One jaw of a gripper is made of two parallel steel plates with the other jaw swinging between them. The plates turn on a common pivot and need a second tie to act as one. Datum: the pivot's axis, midway between the plates.

- Plates: 6 mm thick, inner faces 25.6 mm apart, parallel.
- Tie point: 21 mm outward and 7 mm up from the pivot, a 6 H6 hole with 0.4 mm lead-ins in each plate.
- The other jaw's edge comes within 7 mm of the tie's axis when the gripper is open.
- Walls stand 0.4 mm outside the plates, so nothing may project there.
- Both plates are loaded alike; the tie only evens out small differences.
- It is never taken apart. 500 a year, in oil and dust.

The tie has to hold a distance and stay put. A turned pin with two shoulders does both, with no screw to come loose and no head to strike the walls.

The middle is 9 mm in diameter and 25.6 mm long between shoulders, so the plates can be pressed home without measuring. Its 4.5 mm radius leaves about 2.5 mm to the other jaw. Outside the holes' lead-ins, each shoulder still bears on a ring 1.1 mm wide.

The ends are 6.03 mm for a press fit in the 6 H6 holes. At 5.7 mm long they finish 0.3 mm below the plates' outer faces, and a small chamfer starts them straight.

The load is light, so C45 bright bar will do without hardening. It is tumbled and blackened against rust.

The part in build123d (millimetres):

```python
"""Long stay, drawn along z about its own axis, which lies 21 mm outward and 7 mm up from the pivot's; z = 0 is midway between the plates."""

from build123d import *

EDGE = 0.3
JAW_T = 6
RING_T, SIDE_PLAY = 6.5, 0.1
INNER_Y = RING_T + 2 * SIDE_PLAY + JAW_T / 2
OUTER_Y = INNER_Y + JAW_T + SIDE_PLAY
STAY_D = 9
STAY_END_D = 6.03
STAY_END_L = 5.7
LONG_STAY_L = 2 * OUTER_Y - JAW_T


def half_section(points):
    """The half section of a round piece: (radius, z) points about the z axis."""
    with BuildSketch(Plane.XZ) as section:
        Polygon(*points, align=None)
    return section.sketch


length = LONG_STAY_L

end, half, tip = STAY_END_D / 2, length / 2, length / 2 + STAY_END_L
side = [(STAY_D / 2, half), (end, half), (end, tip - 2 * EDGE), (end - EDGE, tip), (0, tip)]
with BuildPart() as part:
    revolve(half_section([(r, -z) for r, z in reversed(side)] + side), Axis.Z)

result = part.part
```
